This part closes a CF16 vacuum port, 33.8 mm across, and carries a steel tube-fitting stem on its axis; 500 are needed a year. Measured from its sealing face, it needs a knife tip on 18.3 mm at 0.65 mm depth with a 20° outer flank, room for a 21.25 × 2.0 mm copper gasket, and six 4.4 mm screw holes on 27.0 mm. The stem enters from the back: it is 7.9 mm across down to a shoulder at 2.0 mm, then a 6.95 mm spigot with a 3.0 mm bore ends at 1.2 mm, and the permanent joint must hold 1e-9 mbar without trapped gas, survive 300 °C, and take 150 N sideways on the stem 34.3 mm from the sealing face.

Gas must not be trapped, so the stem is welded from the vacuum side, and the shape follows from keeping that heat off the knife edge. I turn the flange from 304L bar, which welds well and stands the bake.

The seat is 7.94 mm with a step at 2.0 mm, then a 7.0 mm hole that brings the spigot flush with the 1.2 mm deep recess floor. A groove 2 mm wide and 2 mm deep leaves a lip 11 mm across. The lip's 2.0 mm wall matches the spigot's 1.98 mm, so both melt alike. At its root the side load gives 150 × 31.1 × 5.5 / 524 = 49 MPa, well below yield.

At 7.3 mm thick, the flange keeps 4.1 mm behind the groove. The recess is 21.4 mm across to centre the gasket. Its side is turned last, in one chucking, so wall and knife edge run true. Screw holes and rim have broken edges.

CAD program (CadQuery, mm):

```python
"""Flange."""

from math import radians, tan
import cadquery as cq

FLANGE_D, FLANGE_T, RIM_CHAMFER = 33.8, 7.3, 0.4
BOLTS, BOLT_CIRCLE, FIRST_BOLT = 6, 27, 30
BOLT_D, BOLT_SINK_D = 4.4, 5  # clear for M4 or 8-32
RECESS_D, RECESS_DEPTH = 21.4, 1.2  # centres the CF16 copper gasket
KNIFE_D, KNIFE_DEPTH = 18.3, 0.65  # CF16 knife edge
KNIFE_OUTER, KNIFE_INNER = 20, 30  # its flanks, to the face and to the axis
KNIFE_ROOT_R = 0.25  # blends the outer flank into the wall
SEAT_D, EDGE_BREAK = 7.94, 0.1  # 5/16 inch weld socket
STEP_D, STEP_L = 7, 0.8  # the socket's step, on which the stem bottoms
WELD_DEPTH = 2  # through the step and into the full stem
WELD_LIP_D = 11  # as thick as the spigot's wall, so that both melt alike
RELIEF_W = 2  # groove round the lip, as deep as the weld: keeps heat and shrinkage from the knife edge


def rise(run, angle):
    return run * tan(radians(angle))


KNIFE_FOOT_D = KNIFE_D - 2 * rise(RECESS_DEPTH - KNIFE_DEPTH, KNIFE_INNER)
FLANK_DEPTH = KNIFE_DEPTH + rise((RECESS_D - KNIFE_D) / 2, KNIFE_OUTER)
STEP_Z = RECESS_DEPTH + STEP_L
RELIEF_R = (WELD_LIP_D + RELIEF_W) / 2


def half_section(*points):
    """The outline to revolve, from (diameter, z) points."""
    return [(d / 2, z) for d, z in points]


flange = (
    cq.Workplane("XY")
    .circle(FLANGE_D / 2)
    .extrude(FLANGE_T)
    .faces("|Z").edges()
    .chamfer(RIM_CHAMFER)
)

# Gasket recess with the knife edge
recess = (
    cq.Workplane("XZ")
    .polyline(half_section(
        (0, 0), (RECESS_D + 2 * EDGE_BREAK, 0), (RECESS_D, EDGE_BREAK), (RECESS_D, FLANK_DEPTH),
        (KNIFE_D, KNIFE_DEPTH), (KNIFE_FOOT_D, RECESS_DEPTH), (0, RECESS_DEPTH)))
    .close()
    .revolve(360, (0, 0, 0), (0, 1, 0))
    .edges(">Z")  # the root of the outer flank is the deepest edge
    .fillet(KNIFE_ROOT_R)
)

# Relief round the weld lip
relief = (
    cq.Workplane("XZ")
    .moveTo(RELIEF_R, RECESS_DEPTH)
    .slot2D(2 * WELD_DEPTH, RELIEF_W, 90)
    .revolve(360, (0, 0, 0), (0, 1, 0))
)

# Stepped seat for the stem; its lower edge stays square for the weld
seat = (
    cq.Workplane("XZ")
    .polyline(half_section(
        (0, 0), (STEP_D, 0), (STEP_D, STEP_Z - EDGE_BREAK), (STEP_D + 2 * EDGE_BREAK, STEP_Z), (SEAT_D, STEP_Z),
        (SEAT_D, FLANGE_T - EDGE_BREAK), (SEAT_D + 2 * EDGE_BREAK, FLANGE_T), (0, FLANGE_T)))
    .close()
    .revolve(360, (0, 0, 0), (0, 1, 0))
)

flange = flange.cut(recess).cut(relief).cut(seat)

# Bolt holes, countersunk on the back
flange = (
    flange.faces(">Z").workplane(origin=(0, 0, FLANGE_T))
    .polarArray(BOLT_CIRCLE / 2, FIRST_BOLT, 360, BOLTS)
    .cskHole(BOLT_D, BOLT_SINK_D, 90)
)

# Their edges are broken on the sealing face
result = flange.faces("<Z").edges(cq.selectors.RadiusNthSelector(0)).chamfer(EDGE_BREAK)
```
